In a vane pump, this plate closes the cover side of the pumping space. A hardened rotor with 13 vanes, each 1.6 mm thick, turns against it at 1420 rpm with 0.02 mm of play, in mineral oil.

All from the shaft's axis:

- Chamber bore 76 mm; 10 mm between the cover and the spacer ring that the plate is clamped on.
- Shaft journal 20 mm, with a 0.8 mm radius at the rotor.
- A 5 mm dowel stands 4 mm out of the cover at radius 24 mm.
- The opposite plate has two kidney ports at radius 24 mm, 6 mm wide, 138° between end centres, 90° either side of the dowel: delivery anticlockwise from it, looking from the rotor at this plate, and suction clockwise. Delivery reaches 95 bar. The rotor must not be pushed sideways.
- Vane slots end in 2.5 mm holes centred at radius 13.7 mm. Delivery pressure must hold the vanes out through delivery and both sealing lands.
- Leakage behind the plate must drain to the gap between radii 34 and 36 mm.

400 a year.

Phosphor bronze runs well against a hardened rotor. The plate is turned from bar, its pockets are milled, and both faces are lapped because the play is only 0.02 mm.

Two blind kidneys, 6 mm deep, mirror the opposite ports, so oil presses on both sides of the rotor alike. About 27.6° of land remains between them. A chamber spans about 24°, so on this plate it never joins the two kidneys.

A 196° groove at radius 14.5 mm carries delivery pressure under the vanes across both lands. The groove feeding it from the kidney is slanted, so no vane can drop in. A 120° groove serves the suction side.

Behind, a 5 mm wide groove and a 4 mm hole drain the leakage. Under the delivery kidney this leaves a 2 mm floor. At 95 bar its bending stress is 9.5 × 5² / (2 × 2²) = 30 MPa, which bronze carries easily.

With a sharp edge, the 21.5 mm bore would not quite clear the shaft's corner radius, which ends at 20 + 2 × 0.8 = 21.6 mm. When the rotor runs over to this plate, the radius would meet that edge first. So the edge has a 0.3 mm chamfer on the rotor's side, which opens it to 22.1 mm, 0.25 mm clear of the radius all round. The dowel hole lies behind a land, where the plate is thickest.

CAD program (build123d, mm):

```python
"""Side plate."""

import math
from build123d import *


class Cut:  # drill, flat, ream, bore, lead or tap
    def __init__(self, tool, at, way, d, depth, pitch=0):
        self.tool, self.at, self.way, self.d, self.depth, self.pitch = tool, at, way, d, depth, pitch


UP = (0, 0, 1)
CHAMBER_D = 76
PLATE_T = 10
KIDNEY_R = 24
ROOT_R = 14.5
KIDNEY_H = 6
GROOVE_W = 3
GROOVE_H = 2.5
KIDNEYS = [  # radius, width, middle, arc, depth
    (KIDNEY_R, 6, 90, 138, KIDNEY_H), (KIDNEY_R, 6, 270, 138, KIDNEY_H),  # delivery and suction
    (ROOT_R, GROOVE_W, 90, 196, GROOVE_H), (ROOT_R, GROOVE_W, 270, 120, KIDNEY_H)]  # under the vanes: delivery pressure reaches across both lands
PLATE_D = CHAMBER_D - 0.1
PLATE_HOLE = 21.5
HOLE_CHAMFER = 0.3  # on the rotor's side: clears the shaft's corner radius
DOWEL_R = 24
DOWEL_D = 5
BLEED_W, BLEED_H, BLEED_R, BLEED_D = 5, 2, 34.5, 4  # behind the plate and through it: drains the shaft's space to the case
POINT = 1 / (2 * math.tan(math.radians(59)))  # height of a drill's point, in diameters


def polar(r, angle):
    return r * math.cos(math.radians(angle)), r * math.sin(math.radians(angle))


def lead_mouth(cut):
    return cut.d + 2 * cut.depth * math.tan(math.radians(30))


def drillings(cuts):
    """The metal that a list of holes takes away."""
    holes = [Solid.make_cone(lead_mouth(c) / 2, c.d / 2, c.depth, Plane(c.at, z_dir=c.way)) if c.tool == "lead"
             else Solid.make_cylinder(c.d / 2, c.depth, Plane(c.at, z_dir=c.way)) for c in cuts]
    return holes + [Solid.make_cone(c.d / 2, 0, c.d * POINT, Plane(c.at, z_dir=c.way).offset(c.depth)) for c in cuts if c.tool == "drill"]


def turned(*profile):
    """A round body about z, from its corners as (diameter, z)."""
    with BuildPart() as body:
        with BuildSketch(Plane.XZ):
            Polygon(*[(d / 2, z) for d, z in profile], align=None)
        revolve(axis=Axis.Z)
    return body.part


def sleeve(bore, d, z0, z1):
    return turned((bore, z0), (d, z0), (d, z1), (bore, z1))


LINK = polar(ROOT_R, 70), polar(KIDNEY_R, 110)  # feeds the vanes' roots; slanted, so that no vane drops in
BLEED = (0, PLATE_HOLE / 2 - BLEED_W / 2), (0, BLEED_R)
PLATE_CUTS = [Cut("drill", (DOWEL_R, 0, 0), UP, DOWEL_D + 0.1, 5), Cut("drill", (*BLEED[1], 0), UP, BLEED_D, PLATE_T + 0.5)]

with BuildPart() as plate:
    add(sleeve(PLATE_HOLE, PLATE_D, 0, PLATE_T))
    chamfer(plate.edges().group_by(Axis.Z)[-1].sort_by(SortBy.LENGTH)[0], HOLE_CHAMFER)
    for r, width, middle, arc, depth in KIDNEYS:
        with BuildSketch(Plane.XY.offset(PLATE_T)):
            SlotArc(Edge.make_circle(r, start_angle=middle - arc / 2, end_angle=middle + arc / 2), width)
        extrude(amount=-depth, mode=Mode.SUBTRACT)
    with BuildSketch(Plane.XY.offset(PLATE_T)):
        SlotArc(Edge.make_line(*LINK), GROOVE_W)
    extrude(amount=-GROOVE_H, mode=Mode.SUBTRACT)
    with BuildSketch():
        SlotArc(Edge.make_line(*BLEED), BLEED_W)
    extrude(amount=BLEED_H, mode=Mode.SUBTRACT)
    add(drillings(PLATE_CUTS), mode=Mode.SUBTRACT)

result = plate.part
```
